- A pair of these, 20 apart, lifts the blasting head of a duct crawler. Left and right should be the same piece; 60 a year.
- Datum: the rear pivot; distances run forward along the arm.
- At 0: a plastic pivot bush, 10 across, pressed in.
- At 55: a clamp stud, 9 across, which locks the arm to a fixed quadrant.
- At 95 and 120: M5 screws into distance pieces between the pair.
- At 185: the head's pivot stud, 9 across.
- The head's flat shelf lies over both, its underside 15 above the head pivot, from 32 behind that pivot to 122 in front. It always stays level.
- The arm swings from 12° below level to 60° above. The shelf must meet it at both ends and run clear between.
- Load on the pair at the head pivot: 101 N down, and 470 N along the arm. The turning jet also pushes the head sideways with 50 N, left and right in each turn, 188 in front of that pivot and 46 above it. Grease and cold.

The two end stops shape this bar more than its load does. It is laser-cut from 6 mm S235, which gives any outline without tooling; the holes are then drilled and reamed in a jig, because pivot spacing matters.

The bar is 30 high. Beyond the clamp each one carries 101 x 0.13 / 2 = 6.6 N m. With the 9 hole taken out, the section modulus is 876 mm3, so the stress is 7.5 MPa; the 470 N along the pair adds 235 / (21 x 6) = 1.9.

Sideways the bars are weaker. If each bent alone, the jet's push would load it at the clamp with 50 x 0.318 / 2 = 8.0 N m, on a section modulus of 21 x 6 x 6 / 6 = 126 mm3: 63 MPa, to and fro. The hole about doubles that at its edge, still below the 180 or so that S235 bears in reversed bending. The distance pieces and the clamp tie the two bars together, which brings it well down. With the arm at 60° the push bends them less, and twists each with 50 x 0.14 / 2 = 3.5 N m, or 11 MPa of shear.

Round the head pivot the edge has a radius of 14.4, which clears the shelf by 0.6 while the arm swings. A notch in the top edge, sloped at 12°, lies flat against the shelf when the arm is down. A beak in front of the pivot does the same at 60°. The stops thus need no extra pieces, and they meet over a length instead of a point.

CAD program (CadQuery, mm):

```python
"""Arm bar. The rear pivot is the origin; x runs to the rear, so the arm points to -x, and y is up.

PIVOT_Y, TILT_Y and SHELF_BACK are places along the crawler, also counted to the rear; only their differences matter here.
"""

import math
import cadquery as cq

CLEAR = {3: 3.4, 4: 4.5, 5: 5.5, 6: 6.6, 8: 8.5}
PIVOT_Y = 225
ARM_L = 185
ARM_H = 30
ARM_T = 6
LIFT, BEAK, BAR_RELIEF = 60, 16, 0.6  # the nozzle turns in the middle of round ducts of 400 to 720, and 95 under it in one of 900
DIP, SHELF_ROOM = 12, 2  # so far below level the head stands under 205, and the nozzle turns in a flat duct of 250
BUSH_D = 10
SHANK_D = 9
SLOT_R = 55
ARM_SPACERS = (95, 120)
TILT_Y = PIVOT_Y - ARM_L
SHELF_BACK = 72


def polar(r, turn):
    return r * math.cos(math.radians(turn)), r * math.sin(math.radians(turn))


def arm_blank():
    """The shelf meets the notch in the top edge when the arm is down by DIP, and the beak when it is up by LIFT; between, it runs clear."""
    r, nose = ARM_H / 2, cq.Vector(-ARM_L, 0)
    eye = [nose + cq.Vector(*polar(r - BAR_RELIEF, turn)) for turn in (90 - DIP, 90 + (LIFT - DIP) / 2, 90 + LIFT)]
    notch = [nose + cq.Vector(*polar(r, 90 - DIP)) + cq.Vector(*polar(along, -DIP)) for along in (SHELF_BACK - TILT_Y + SHELF_ROOM, BEAK)]
    beak = [nose + cq.Vector(*polar(r, 90 + LIFT)) + cq.Vector(*polar(along, 180 + LIFT)) for along in (BEAK / 2, BEAK)]
    return (
        cq.Workplane("XY")
        .polyline([(0, r), (notch[0].x + r - notch[0].y, r), *notch, eye[0]])
        .threePointArc(eye[1], eye[2])
        .polyline([*beak, (-ARM_L - r, -r), (0, -r)], includeCurrent=True)
        .threePointArc((r, 0), (0, r))
        .close()
        .extrude(ARM_T)
        .edges("|Z")
        .filter(lambda e: e.Center().x < -ARM_L and e.Center().y < beak[1].y + 1)
        .fillet(3)
        .edges(cq.selectors.NearestToPointSelector((notch[0].x, notch[0].y, ARM_T / 2)))
        .fillet(3)
    )


ARM_PINS = [(0, BUSH_D), (-SLOT_R, SHANK_D), (-ARM_L, SHANK_D)]

bar = arm_blank()
for x, d in ARM_PINS + [(-x, CLEAR[5]) for x in ARM_SPACERS]:
    bar = bar.faces(">Z").workplane(origin=(x, 0, ARM_T)).hole(d)

result = bar
```
